On the intermediate shaft of a right-angle gearbox, a bevel gear and a taper bearing must be held a fixed distance apart. This part fills the gap and turns with the shaft at 3,000 rpm, in grease. The datum is the point where the gearbox's two axes cross; sizes are in mm.

- The bevel's front face stands 26 to one side. Its bore is 20, chamfered to 21.
- A shim, 17 x 24, lies against the bearing and faces the part 10 to the other side.
- The shaft between them is 19.4 in diameter, and 17 from 9 past the datum.
- The crossing shaft's end screw comes within 17.6 of the datum, at right angles.
- An M8 end screw clamps the stack with 10 / (0.2 x 0.008) = 6,250 N. Bearing preload adds about 2,900 N, a stop 720.
- The bearing must not be tilted.
- 400 are needed a year.

The gap is 26 + 10 = 36 mm, and one plain sleeve of that length fills it. It reaches 1 mm past the shaft's 19.4 mm step, so the end screw clamps the sleeve and not the step.

The bore is 19.5 mm, which slides over the shaft with 0.05 mm all round. The outside is 26 mm. After the 0.5 mm chamfers the end is flat out to 25 mm, so it backs the 24 mm shim right to its rim. The crossing shaft's screw still passes 17.6 - 13 = 4.6 mm away.

The smallest contact is at the shim, from 20.5 to 24 mm in diameter, or 122 mm². Clamping, preload and gear force together make 9,870 / 122 = 81 MPa. C45 carries that without hardening. The sleeve is turned from bar, and both ends are ground parallel, because an error there would tilt the bearing.

The model, in FreeCAD:

```python
"""Inner spacer. Z = 0 is the end at the shim; the datum lies at z = 10, and the bevel's front face at z = 36."""

import FreeCAD as App
import Part
from FreeCAD import Vector

EDGE = 0.5
SPACER = (19.5, 26, 36)

bore, d, width = SPACER

# Half section, turned about the Z axis
points = [
    (bore / 2 + EDGE, 0),
    (d / 2 - EDGE, 0),
    (d / 2, EDGE),
    (d / 2, width - EDGE),
    (d / 2 - EDGE, width),
    (bore / 2 + EDGE, width),
    (bore / 2, width - EDGE),
    (bore / 2, EDGE),
]
half = Part.Face(Part.makePolygon([Vector(r, 0, z) for r, z in points + points[:1]]))
spacer = half.revolve(Vector(0, 0, 0), Vector(0, 0, 1), 360)

result = spacer
Part.show(result)
```
